A two-finger air gripper has a case of two side plates; this one also hangs the gripper on its wrist. Zero is the rear end, on the centreline.

Outside are two fork arms, centred 11 and 119 mm forward. Each has M6 threads 57.5 mm above and below centre, and a 5 mm dowel 30 mm above, standing out 7.5 mm. The arms' spacing varies slightly. Inside lie two spacers, 15 mm high and 157 mm long, centred 57.5 mm above and below. The finger pivots are at 174 mm, 26 mm above and below; their 10.03 mm ends must not turn. A rear plate is screwed to your end by M5, 46 mm above and below.

Each pivot puts up to 900 N on this plate; the other plate, nearer the jaws, takes more. The wrist must turn it, so weight counts. Make 40 yearly.

Since the wrist turns this plate, I mill it from 12 mm aluminium 7075-T6, about 0.8 kg where steel would weigh 2.2. It is anodised against spray.

The pivot holes are 10 mm, so the 10.03 mm pin ends press in and stand still. At 900 N over about 10 x 11 mm the bearing pressure is 8 MPa.

The plate is 130 mm high, flush with the spacers' outer edges, and 192 mm long. Past the spacers it tapers toward the pivots, which removes metal that carries nothing.

One fork dowel enters a round hole and the other a slot 8 mm long. The pair fixes height and angle, while the slot takes up the arms' spacing. Clearance holes pass the fork screws; M6 threads at 61 and 147 mm hold the case together, and reamed 5 mm holes locate the spacers. The M5 threads lie in mid-thickness, 12 mm deep.

CAD program (build123d, mm):

```python
"""Case back plate."""

import math
from build123d import *

PITCH = {4: 0.7, 5: 0.8, 6: 1, 8: 1.25, 10: 1.5, 12: 1.75, 16: 2}
CLEAR = {4: 4.5, 5: 5.5, 6: 6.6, 8: 9, 10: 11, 12: 13.5, 16: 17.5}
LEAD_IN = 0.5
DOWEL_D = 5
DOWEL_HOLE = 9
DOWEL_IN = DOWEL_HOLE - 0.5  # depth of the slot, 1 mm more than the fork dowel stands out


def grid(us, vs):
    return [(u, v) for u in us for v in vs]


def corners(du, dv, u=0, v=0):
    """Four points, du by dv apart, about (u, v)."""
    return grid((u - du / 2, u + du / 2), (v - dv / 2, v + dv / 2))


def about(points, u, v=0):
    """The points as measured from (u, v)."""
    return [(p[0] - u, p[1] - v, *p[2:]) for p in points]


def symmetric(half):
    """A whole outline from its upper half."""
    return [*half, *((p[0], -p[1], *p[2:]) for p in reversed(half))]


BLOCK_X = 412
BLOCK_L = 82
FORK_T = 20
FORK_GAP = 3
FORK_XS = [BLOCK_X + s * (BLOCK_L / 2 + FORK_GAP + FORK_T / 2) for s in (-1, 1)]
FORK_DOWEL_Z, DOWEL_SLOT = 30, (8, DOWEL_D + 0.03, 1.5)  # the second dowel stands in a slot, which takes up the scatter of the fork arms' spacing
CASE_X = 347
CASE_L = 192
CASE_H = 130
CASE_PLATE = 12
CASE_GAP = 30
NOSE_X = 157
SPACER_H = 15
CASE_SCREW_ZS = [s * (CASE_H - SPACER_H) / 2 for s in (-1, 1)]
CASE_SCREW_XS, FORK_SCREW_XS = (61, 147), [x - CASE_X for x in FORK_XS]
SPACER_DOWEL_XS = (36, 90)
REAR_SCREWS = corners(CASE_GAP + CASE_PLATE, 92)
PIVOT_X = 174
PIVOT_Z = 26
PIVOT_END_D = 10
AXES = {"x": Vector(1, 0, 0), "y": Vector(0, 1, 0), "z": Vector(0, 0, 1)}


def plane(axis, level):
    return {"x": Plane.YZ.offset(level), "y": Plane.XZ.offset(-level), "z": Plane.XY.offset(level)}[axis]


def spot(axis, level, point):
    place = list(point[:2])
    place.insert("xyz".index(axis), level)
    return Vector(*place)


def outline(on, points):
    """A closed sketch; a third number rounds that corner."""
    with BuildSketch(on) as sketch:
        Polygon(*[p[:2] for p in points], align=None)
        for radius in {p[2] for p in points if p[2:] and p[2]}:
            fillet([v for v in sketch.vertices() if any(p[2:] == (radius,) and math.dist(p[:2], (v.X, v.Y)) < 1e-6 for p in points)], radius)
    return sketch.sketch


def oblong(width, height, radius=0, u=0, v=0):
    return [(u + a * width / 2, v + b * height / 2, radius) for a, b in ((-1, -1), (1, -1), (1, 1), (-1, 1))]


def prism(axis, start, end, points, mode=Mode.ADD):
    extrude(outline(plane(axis, start), points), amount=end - start, dir=AXES[axis], mode=mode)


def pocket(axis, start, end, points):
    prism(axis, start, end, points, Mode.SUBTRACT)


def rounds(axis, start, end, d, points=((0, 0),), mode=Mode.ADD):
    with Locations(*[Plane(spot(axis, (start + end) / 2, p), z_dir=AXES[axis]) for p in points]):
        Cylinder(d / 2, abs(end - start), mode=mode)


def holes(axis, start, end, d, points=((0, 0),)):
    rounds(axis, start, end, d, points, Mode.SUBTRACT)


def lead_ins(axis, level, d, points=((0, 0),)):
    """Chamfers the mouths of holes in the face at that level."""
    for side in (-1, 1):
        with Locations(*[Plane(spot(axis, level, p), z_dir=AXES[axis] * side) for p in points]):
            Cone(d / 2 + LEAD_IN, d / 2 - LEAD_IN, 2 * LEAD_IN, align=(Align.CENTER, Align.CENTER, Align.MIN), mode=Mode.SUBTRACT)


def eyes(axis, start, end, d, points=((0, 0),)):
    """Through holes with a lead-in at each end."""
    holes(axis, start, end, d, points)
    for level in (start, end):
        lead_ins(axis, level, d, points)


def dowel_holes(axis, level, inward, points):
    holes(axis, level, level + inward * DOWEL_HOLE, DOWEL_D, points)
    lead_ins(axis, level, DOWEL_D, points)


def blind_threads(axis, start, end, d, points=((0, 0),)):
    """Tapped to end, and drilled three pitches deeper."""
    holes(axis, start, end + math.copysign(3 * PITCH[d], end - start), round(d - PITCH[d], 1), points)
    holes(axis, start, end, d, points)


CASE_OUTLINE = symmetric([(0, CASE_H / 2), (NOSE_X + 4, CASE_H / 2), (CASE_L, 38, 12)])
PIVOTS = grid([PIVOT_X], (PIVOT_Z, -PIVOT_Z))

with BuildPart() as part:
    prism("y", 0, CASE_PLATE, CASE_OUTLINE)
    holes("y", 0, CASE_PLATE, 6, grid(CASE_SCREW_XS, CASE_SCREW_ZS))
    holes("y", 0, CASE_PLATE, CLEAR[6], grid(FORK_SCREW_XS, CASE_SCREW_ZS))
    dowel_holes("y", CASE_PLATE, -1, [(FORK_SCREW_XS[0], FORK_DOWEL_Z)])
    pocket("y", CASE_PLATE - DOWEL_IN, CASE_PLATE, oblong(*DOWEL_SLOT, FORK_SCREW_XS[1], FORK_DOWEL_Z))
    eyes("y", 0, CASE_PLATE, DOWEL_D, grid(SPACER_DOWEL_XS, CASE_SCREW_ZS))
    eyes("y", 0, CASE_PLATE, PIVOT_END_D, PIVOTS)
    blind_threads("x", 0, 12, 5, about(REAR_SCREWS[2:], CASE_GAP / 2))

result = part.part
```
